- Seals a mains cable entry in the plastic housing of an outdoor charging station to IP54. One entry is in the underside and one in the back. An electrician uses one of them; the other must stay closed.
- Both entries are 25.3 mm holes in a 3 mm wall. Depths count from the wall's outer face.
- The rear entry lies in a round recess, 33 mm across and 2.5 mm deep, and the housing's back sits flat on the building. Inside, a circuit board overlaps this entry 7.5 mm in from the outer face, to within 9 mm of the hole's axis.
- The cable is round, 15 mm over its jacket. It is clipped to the building, so it doesn't pull on the seal.
- The grommet is pushed in by hand from outside and opened on site with a knife.
- −25 to 40 °C, sun and rain.
- Two per station, 40,000 a year.

One part has to seal a used entry and close an unused one. A 1 mm skin therefore covers the cable hole until the electrician cuts it out along the hole's edge, from inside, where the edge shows. A mere slit won't do: its flaps would fold in beside the jacket and leave gaps that let water through. EPDM stands sun and rain and is still elastic at −25 °C.

The cable hole is 13.5 mm, so a 15 mm jacket stretches it by 1.5 / 13.5 = 11% and is gripped all round. The groove is 3 mm wide for the wall and 25.9 mm across its bottom, which squeezes the rubber 0.3 mm a side in the hole.

The outer flange is 31.9 mm wide and 2 mm high. In the rear recess that leaves 0.5 mm to the building, so the housing still lies flat. The inner lip starts at 24.9 mm, enters the hole freely and widens to 28.9 mm to hold behind the wall. A 21.5 mm hollow inside lets it fold inward on the way. It ends 5.5 mm deep, 2 mm short of the board.

It is compression moulded, with a middle plate that forms the groove and from which the soft lip is stripped.

The part in OpenSCAD (millimetres):

```openscad
// Supply grommet.

$fn = 96;

WALL = 3;
ENTRY_D = 25.3;
SUPPLY_D = 15;

d = SUPPLY_D - 1.5;
skin = 1;

r = ENTRY_D / 2 + 0.3;

difference() {
    rotate_extrude()
        polygon([
            [0, 2],
            [r + 2, 2],
            [r + 3, 0],
            [r, 0],
            [r, -WALL],
            [r + 1.5, -WALL],
            [r - 0.5, -WALL - 2.5],
            [r - 2.2, -WALL - 2.5],
            [r - 2.2, -1],
            [0, -1]
        ]);

    translate([0, 0, 2 - skin - 3])
        cylinder(d = d, h = 3);
}
```
